Joins a camera or lamp pod to the end of a robot's tilting shaft.

- Pod: aluminium wall, 3 mm thick, with a 24 mm hole and four countersunk M4 holes on a 35 mm circle. The hub lies inside the pod, and the wall's inner face is the datum.
- Shaft: 19.96 mm outside, 10 mm bore for cables. Its end, chamfered 1 mm, lies 12 mm inside the datum. A 4 mm cross hole goes through it 6 mm from the end.
- The camera's side is 15 mm inside the datum.
- Torque: up to 8 N m when someone forces the pod. It must not come off, even if a screw works loose.
- No water may enter along the shaft. The pod's ends are open during assembly.
- 200 a year.

Forced by hand, a pod can put 8 N m on this joint. Friction on a short 20 mm seat is a poor guard against that, so the hub uses the shaft's cross hole. Two M6 screws with 4 mm dogs enter it from opposite sides. At a radius of about 8.5 mm each dog carries 470 N, or 38 MPa in shear. Each dog reaches 3 mm into the hole, so a slack screw lets go only after three turns. Even then the other dog keeps the pod on, and carries the torque alone at 76 MPa. Medium thread locker keeps both screws from turning.

A 2 mm lip, open to 16 mm for the cables, stops on the shaft's end and lines the dogs up. With it the hub is 14 mm deep, 1 mm short of the camera.

It is turned from 6061 bar, 44 mm across, which leaves room for the four M4 threads. A spigot, 3 mm long, centres it in the pod's wall.

A groove right behind the datum face holds a 1.5 mm O-ring on the shaft, squeezed by 22%. On its way there the ring slides over the shaft's cross hole, so the edges of that hole must be rounded and smooth, and the ring greased. Water could also creep round the spigot, so the hub's face is bedded in sealant on the pod's wall, and the M4 screws are sealing screws with O-rings. Bore, groove and spigot are cut in one chucking, so they run true.

The model, in FreeCAD:

```python
"""Pod hub. Its lip stops on the shaft's end. The dogs of two set screws enter the shaft's cross hole: they carry the torque, and either one alone keeps the pod on."""

import math
import FreeCAD as App
import Part
from FreeCAD import Vector


def circle_of(d, count, start=0):
    """Points on a bolt circle."""
    return [(d / 2 * math.cos(a), d / 2 * math.sin(a)) for a in (math.radians(start + 360 * k / count) for k in range(count))]


LEAD_IN = 0.5
SLIP = 0.04
O_GROOVE = (2, 1.15)
POD_WALL = 3
SHAFT_D = 20
POD_HUB_D, POD_HUB_T, POD_HUB_LIP, POD_PILOT, POD_HUB_SCREWS = 44, 12, (16, 2), 24, circle_of(35, 4, 45)


def broken(profile):
    """The corners (diameter, z) of a turned profile; a third figure chamfers that corner."""
    out = []
    for before, here, after in zip([profile[-1], *profile], profile, [*profile[1:], profile[0]]):
        if len(here) == 2:
            out.append(here)
            continue
        for other in (before, after):
            way = Vector((other[0] - here[0]) / 2, other[1] - here[1], 0).normalize() * here[2]
            out.append((here[0] + 2 * way.x, here[1] + way.y))
    return out


def half_section(profile, grooves=()):
    """The face that a turned piece is revolved from; a groove is its two diameters and its two ends."""
    def face(corners):
        points = [Vector(d / 2, 0, z) for d, z in corners]
        return Part.Face(Part.makePolygon(points + points[:1]))

    section = face(broken(profile))
    for d0, d1, z0, z1 in grooves:
        section = section.cut(face([(d0, z0), (d1, z0), (d1, z1), (d0, z1)]))
    return section


POD_HUB_GROOVE = (SHAFT_D, SHAFT_D + 2 * O_GROOVE[1], 0.2, 0.2 + O_GROOVE[0])
POD_HUB_TOP = POD_HUB_T + POD_HUB_LIP[1]
POD_HUB_PROFILE = [
    (SHAFT_D, -POD_WALL, LEAD_IN), (POD_PILOT - SLIP, -POD_WALL, LEAD_IN), (POD_PILOT - SLIP, 0), (POD_HUB_D, 0, LEAD_IN), (POD_HUB_D, POD_HUB_TOP, LEAD_IN),
    (POD_HUB_LIP[0], POD_HUB_TOP, LEAD_IN), (POD_HUB_LIP[0], POD_HUB_T), (SHAFT_D, POD_HUB_T)]

hub = half_section(POD_HUB_PROFILE, [POD_HUB_GROOVE]).revolve(Vector(0, 0, 0), Vector(0, 0, 1), 360)
holes = [Part.makeCylinder(4 / 2, POD_HUB_TOP, Vector(x, y, 0)) for x, y in POD_HUB_SCREWS]
holes.append(Part.makeCylinder(6 / 2, 2 * POD_HUB_D, Vector(-POD_HUB_D, 0, POD_HUB_T / 2), Vector(1, 0, 0)))
for hole in holes:
    hub = hub.cut(hole)

result = hub
Part.show(result)
```
